Design the lid under a robot arm's cast aluminium base. Depths are measured upward from the base's mounting face, which stands on a flat plate.
- The opening is 176 mm across, in a recess 206 mm across and 4 mm deep.
- Six M3 threads, 7.3 mm deep, lie in the recess floor on a 197 mm circle.
- Inside them is a step 189 mm across, 5 mm deep, with a soft foam seal that the lid must press down to 1 mm.
- Nothing, screw heads included, may reach the mounting face. M3 button heads are 1.65 mm high.
- It carries no load but the seal's, and sees water from hosing.
- It comes off for access to the wiring. Yearly need: 400.

A flat disc is enough: the recess floor locates it in height, and by seating there it leaves exactly 1 mm for the seal.

Room below decides the thickness. Of the 4 mm recess, the screw heads take 1.65 mm. A 1.52 mm sheet leaves 0.83 mm between the heads and the mounting face, yet is stiff enough to press soft foam.

I use 5052-H32 aluminium, which resists water without a coating and is close to the casting, so the two don't corrode each other. Laser cutting gives outline and holes in one step, with no tooling.

The disc is 205 mm across, half a millimetre clear all round, and has six 3.4 mm holes. M3 × 8 screws then get 6.5 mm of thread.

The model, in FreeCAD:

```python
"""Base cover. z = 0 is its underside, which lies 2.48 mm above the base's mounting face."""

import math

import FreeCAD as App
import Part
from FreeCAD import Vector

CLEAR = {2.5: 2.9, 3: 3.4, 4: 4.5, 5: 5.5, 6: 6.6, 8: 9, 10: 11, 12: 13.5}
BASE_BOLTS = 6
FLOOR_R = 103
FLOOR_T = 1.52
FLOOR_CIRCLE = 98.5
FLOOR_SCREW = 3


def polar(r, angle):
    return r * math.cos(math.radians(angle)), r * math.sin(math.radians(angle))


def circle_of(r, count, start=0):
    return [polar(r, start + 360 * k / count) for k in range(count)]


def drill(shape, points, z, d, depth):
    holes = [Part.makeCylinder(d / 2, depth, Vector(x, y, z - depth)) for x, y in points]
    return shape.cut(holes)


FLOOR_SCREWS = circle_of(FLOOR_CIRCLE, BASE_BOLTS, 15)


def make_base_cover():
    cover = Part.makeCylinder(FLOOR_R - 0.5, FLOOR_T)
    return drill(cover, FLOOR_SCREWS, FLOOR_T, CLEAR[FLOOR_SCREW], FLOOR_T)


result = make_base_cover()
Part.show(result)
```
